- Four of these hold a motor plate 40 mm above a base plate, with a belt and pulley running between.
- Each is clamped end to end by an M6 screw that passes down through the motor plate into a thread in the base plate. Clamping force about 9 kN.
- The posts stand at the corners of a 110 x 56 mm rectangle about the motor's axis. The belt's nearest edge passes about 27 mm from the middle line, so about 27 mm around each screw is free on that side.
- The motor plate has slots 6.6 mm wide and 12.6 mm long where the screws pass.
- Sideways load: belt pull up to 534 N, shared by the four.
- The motor plate must sit square, or the belt climbs.
- 2,400 a year.

Squareness depends on four equal lengths, so I want a part whose length is easy to hold. A turned sleeve, faced at both ends to 40 mm, is that part. The bore is 6.6 mm, clearance for M6.

Outside it is 14 mm. This leaves 120 mm² under the screw's 9 kN, or 75 MPa, far below the yield of 6061-T6. Under the slot above, 3.7 mm on each side still bears, about 80 mm² in all, which makes 112 MPa.

The belt's share is 134 N per post. With both ends held, that bends it by 134 x 20 = 2.7 N m, about 10 MPa. The clamping stress is seven times higher, so the end faces never open and the screw sees no bending.

Aluminium bar cuts fast, which counts at 2,400 a year. There is no thread in it: the screw goes straight through to the base plate.

CAD program (FreeCAD, mm):

```python
"""Motor post."""

import FreeCAD as App
import Part
from FreeCAD import Vector

CLEAR = {4: 4.5, 5: 5.5, 6: 6.6, 8: 9, 10: 11}
POST_D = 14
POST_H = 40


def sleeve(d, bore, length):
    return Part.makeCylinder(d / 2, length).cut(Part.makeCylinder(bore / 2, length))


result = sleeve(POST_D, CLEAR[6], POST_H)  # outside, bore, length
Part.show(result)
```
